Each electrical cabinet needs two end walls that also carry it. It sits on a demolition robot and is shaken and dusted all day. Volume is 500 walls a year.

Take the tray under the cabinet as height zero and the cabinet's middle line as centre. The cabinet body is a 4 mm steel trough, 112 mm deep and 210 mm high, whose open ends you close. With its switchgear it weighs about 12 kg. The tray has M6 threads 22 mm outside the end plane, 29 mm either side of centre. The next part on the tray begins 39 mm out.

Cables enter through M25 x 1.5 glands on the centre line, 24, 146 and 186 mm up. The glands are 29 mm across corners. An M6 earth stud goes 103 mm up and 30 mm off centre, and it needs a reliable metal contact on both faces.

This wall closes the box, holds it down and takes the glands, so I make all three from one strip of 4 mm S235, laser-cut and bent once. It matches the trough's thickness, which suits the weld between them.

The strip is 112 mm wide and stands 210 mm high. Its lower end turns outward as a 34 mm foot, 5 mm short of the next part. Two 6.6 mm holes in the foot meet the tray's threads, where a key can reach them from above.

The gland holes are tapped straight into the sheet. At 1.5 mm pitch, 4 mm gives more than two and a half turns, so no nuts are needed inside among the wires. The lowest thread ends only 3.5 mm from the start of the bend, which would pull it oval, so that hole is laser-cut to 15 mm, then bored to 23.5 mm and tapped after bending. The upper two are 40 mm apart, which leaves room between the hexagons.

The wall is powder-coated, with a masked spot on both faces round the earth stud. Since the glands lie on the centre line, the same piece turned round fits the other end.

The part in FreeCAD (millimetres):

```python
"""Cabinet end. An end wall on x = 0, with a foot toward +x. The tray's top is at z = 440, the cabinet's middle line at y = 0."""

import math
import FreeCAD as App
import Part
from FreeCAD import Vector

CLEAR = {3: 3.4, 4: 4.5, 5: 5.5, 6: 6.6, 8: 9, 10: 11, 12: 13.5, 16: 17.5}
GLAND_THREAD = 25
FENDER_Z = 440
BAY_Y = (235, 347)
CABINET_TOP = 650
CABINET_END_T = 4
CABINET_GLANDS = (464, 626, 586)
EARTH_AT = (30, 543)
CABINET_FOOT_Y = 29


def folded(length, bottom, top, thickness, radius, y):
    """The section of a bent sheet, at y: a wall on x = 0 and a foot toward +x, with this radius inside the bend."""
    outer = radius + thickness
    middle = Vector(outer, y, bottom + outer)
    crest = Vector(-math.sqrt(0.5), 0, -math.sqrt(0.5))
    a = Vector(0, y, top)
    b = Vector(0, y, bottom + outer)
    c = Vector(outer, y, bottom)
    d = Vector(length, y, bottom)
    e = Vector(length, y, bottom + thickness)
    f = Vector(outer, y, bottom + thickness)
    g = Vector(thickness, y, bottom + outer)
    h = Vector(thickness, y, top)
    edges = [
        Part.LineSegment(a, b).toShape(),
        Part.Arc(b, middle + crest * outer, c).toShape(),
        Part.LineSegment(c, d).toShape(),
        Part.LineSegment(d, e).toShape(),
        Part.LineSegment(e, f).toShape(),
        Part.Arc(f, middle + crest * radius, g).toShape(),
        Part.LineSegment(g, h).toShape(),
        Part.LineSegment(h, a).toShape(),
    ]
    return Part.Face(Part.Wire(edges))


def drilled(places, way, diameter, depth):
    """Cutters for holes that start at the places and run that way."""
    return [Part.makeCylinder(diameter / 2, depth, Vector(*place), way) for place in places]


def about(half):
    return -half, half


def span(pair):
    return pair[1] - pair[0]


CABINET_BACK = span(BAY_Y) / 2

section = folded(34, FENDER_Z, CABINET_TOP, CABINET_END_T, 4, -CABINET_BACK)
part = section.extrude(Vector(0, 2 * CABINET_BACK, 0))

holes = drilled([(CABINET_END_T, 0, z) for z in CABINET_GLANDS], Vector(-1, 0, 0), GLAND_THREAD, CABINET_END_T)
holes += drilled([(CABINET_END_T, *EARTH_AT)], Vector(-1, 0, 0), 6, CABINET_END_T)  # earth stud, on bare steel
holes += drilled([(22, y, FENDER_Z + CABINET_END_T) for y in about(CABINET_FOOT_Y)], Vector(0, 0, -1), CLEAR[6], CABINET_END_T)

result = part.cut(holes)
Part.show(result)
```
